- Job: holds an exhaust header against the cylinder of a small two-stroke engine, gas-tight.
- Datum: the centre of the exhaust port, on its face.
- Engine side: a flat port face, 46 mm high and 24 wide, with a 19 mm gas opening. Two M4 threads lie 18 mm above and below the centre. A graphite gasket, 1 mm thick when squeezed, lies between.
- Pipe side: a tube of stainless 304, 22 mm outside with a 0.8 mm wall, stands square to the face and has to be joined for good.
- Conditions: exhaust heat, engine vibration at up to 8,800 rpm, rain.
- Quantity: 300 a year.

The flange has to stay flat while two screws squeeze a gasket, and it has to weld to a thin stainless tube. So it is the same steel, 304, laser-cut from 4 mm plate; at 300 a year a press tool isn't worth having.

The bore is stepped half way through. In the outer 2 mm it is 22.3 mm, which lets the 22 mm tube slip in as far as the step; in the 2 mm next to the gasket it is 19 mm, like the port. The laser cuts the 19 mm right through, and the wider part is then milled 2 mm deep. The weld goes round the outside of the tube, on the face away from the engine, and so stays off the sealing face.

Two 4.5 mm holes lie 36 mm apart. Between the wider part of the bore and each hole 4.6 mm of metal is left. The outline is a diamond with rounded corners, 47 mm high and 30 wide: it is full where that wider part needs a wall (3.85 mm at the sides) and narrows toward the screws, where nothing else needs room. The step is there for the seal at the sides, where the port face is only 24 mm wide. With 22.3 mm right through, the seal between the bore and the edge of that face would be only 0.85 mm wide, and the 0.25 mm of play round the screws could take it down to 0.6 mm. That is too little for a gas-tight joint. With 19 mm the seal is 2.5 mm wide, and 2.25 mm when the play is taken up. The joint still has to be tested for leaks.

CAD program (build123d, mm):

```python
"""Header flange. z = 0 is its gasket face, 1 mm out from the port's face; z points away from the engine, y up."""

from functools import cache
from build123d import *

Z = Vector(0, 0, 1)
SIDES = (-1, 1)
FLOOR = (Align.CENTER, Align.CENTER, Align.MIN)
CLEAR = {3: 3.4, 4: 4.5, 5: 5.5, 6: 6.6}  # clearance holes
HEADER_D = 22
PORT_D = 19  # the port's gas opening
FLANGE_T = 4
FLANGE_SCREW = 18


def along(at, way, x=None):
    """The place whose origin is at and whose z points along way."""
    return Location(Plane(Vector(at), x_dir=x, z_dir=Vector(way)))


def boss(d, length, at=(0, 0, 0), way=Z, mode=Mode.ADD):
    with Locations(along(at, way)):
        Cylinder(d / 2, length, align=FLOOR, mode=mode)


def hole(d, depth, at=(0, 0, 0), way=Z):
    boss(d, depth, at, way, Mode.SUBTRACT)


def outline(corners, radius=0, plane=Plane.XY):
    """A polygon with rounded corners; a corner (x, y, r) has a radius of its own."""
    with BuildSketch(plane) as shape:
        points = [c[:2] for c in corners]
        clockwise = sum(a[0] * b[1] - a[1] * b[0] for a, b in zip(points, points[1:] + points[:1])) < 0
        Polygon(*(points[::-1] if clockwise else points), align=None)
        for x, y, r in [(*c, radius)[:3] for c in corners]:
            if r:
                fillet(shape.vertices().sort_by_distance((x, y, 0))[0], r)
    return shape.sketch


def mirrored(half):
    """The corners of an outline that is symmetric about x = 0."""
    return half + [(-c[0], *c[1:]) for c in half[::-1]]


@cache
def port_plate(bore, thick):
    with BuildPart() as flange:
        extrude(outline(mirrored([(4, -FLANGE_SCREW - 5.5, 3), (15, -7, 8), (15, 7, 8), (4, FLANGE_SCREW + 5.5, 3)])), thick)
        hole(bore, thick)
        for s in SIDES:
            hole(CLEAR[4], thick, (0, s * FLANGE_SCREW, 0))
    return flange.part


@cache
def make_header_flange():
    """The bore is as narrow as the port at the gasket, for a wide seal; the tube stands on the step."""
    with BuildPart() as flange:
        add(port_plate(PORT_D, FLANGE_T))
        hole(HEADER_D + 0.3, FLANGE_T / 2, (0, 0, FLANGE_T / 2))
    return flange.part


result = make_header_flange()
```
